Cables pass through four windows in the aluminium cross beams of a spraying drone, and each window needs an insert that grips them and keeps them off the metal. A window is 104 x 32 mm with 8 mm corners, in a beam 16 mm thick. The fullest one carries two braided power pairs of 11.2 mm, an 8.5 mm trunk cable, an 8 mm pump bundle, a 4.8 mm atomiser cable and a 3.2 mm signal cable. The others carry some of these. The cables are laid before the insert goes in, and many have plugs too large for their holes. Rotor vibration, hosing and traces of spray mix reach it. With one pattern for all windows, we need 1,600 a year.

Since the cables are already in place, the insert has to go round them. I cut it from 6 mm EPDM sheet by laser, with a 0.5 mm slit from each hole to the nearest long edge. It is opened over each cable, then pushed along them into the window.

The outline is 105 x 33 mm, 1 mm more than the window each way. The squeeze holds it in place and narrows the slits. Each hole has the diameter of its cable, so the same squeeze makes it grip.

The six holes are staggered in height so that rubber remains between the large ones. One pattern serves all four windows. The price is that holes stay open where a window has fewer cables, so the insert isn't a water seal.

The part in CadQuery (millimetres):

```python
"""Beam grommet. Grips the looms in a cross beam's window and keeps them off its edges. Root and Tip are other grommets, for the ends of an arm."""

import math
import cadquery as cq

TUBE_D = 50
TUBE_WALL = 2
MOUNT_BORE = 48.5
HOSE_D = 8
GROMMET_T = 6
GROMMET_OVER = 1
GROMMET_SLIT = 0.5
WINDOW = (104, 32, 8)
GROMMET = {"trunk": (32, 7.5, 8.5), "rear drive": (14, 6.5, 11.2), "front drive": (32, -6.5, 11.2), "pump": (12, -8, 8), "disc": (-4, 3, 4.8), "link": (45, 3, 3.2)}
TUBE_PLUG = {"hose": (12, 0, HOSE_D), "drive": (-2, -8, 11.2), "disc": (-4, 9, 4.8), "link": (-11, 3, 3.2)}
GROMMETS = {"Beam": (WINDOW, GROMMET), "Root": ((TUBE_D - 2 * TUBE_WALL, 0, 0), TUBE_PLUG), "Tip": ((MOUNT_BORE, 0, 0), {k: TUBE_PLUG[k] for k in ("hose", "disc")})}


def slit_angle(kind, x, y):
    """Each hole is slit to the nearest long edge, or straight outward in a round grommet, so that the grommet goes round the laid looms and is then pushed home along them."""
    return math.copysign(90, y) if kind == "Beam" else math.degrees(math.atan2(y, x))


kind = "Beam"

(wide, high, corner), holes = GROMMETS[kind]
if high:
    grommet = cq.Workplane("XY").rect(wide + GROMMET_OVER, high + GROMMET_OVER).extrude(GROMMET_T).edges("|Z").fillet(corner)
else:
    grommet = cq.Workplane("XY").circle((wide + GROMMET_OVER) / 2).extrude(GROMMET_T)

for x, y, d in holes.values():
    hole = cq.Workplane("XY").center(x, y).circle(d / 2).extrude(GROMMET_T)
    slit = (
        cq.Workplane("XY")
        .box(30, GROMMET_SLIT, GROMMET_T, centered=(False, True, False))
        .rotate((0, 0, 0), (0, 0, 1), slit_angle(kind, x, y))
        .translate((x, y, 0))
    )
    grommet = grommet.cut(hole).cut(slit)

result = grommet
```
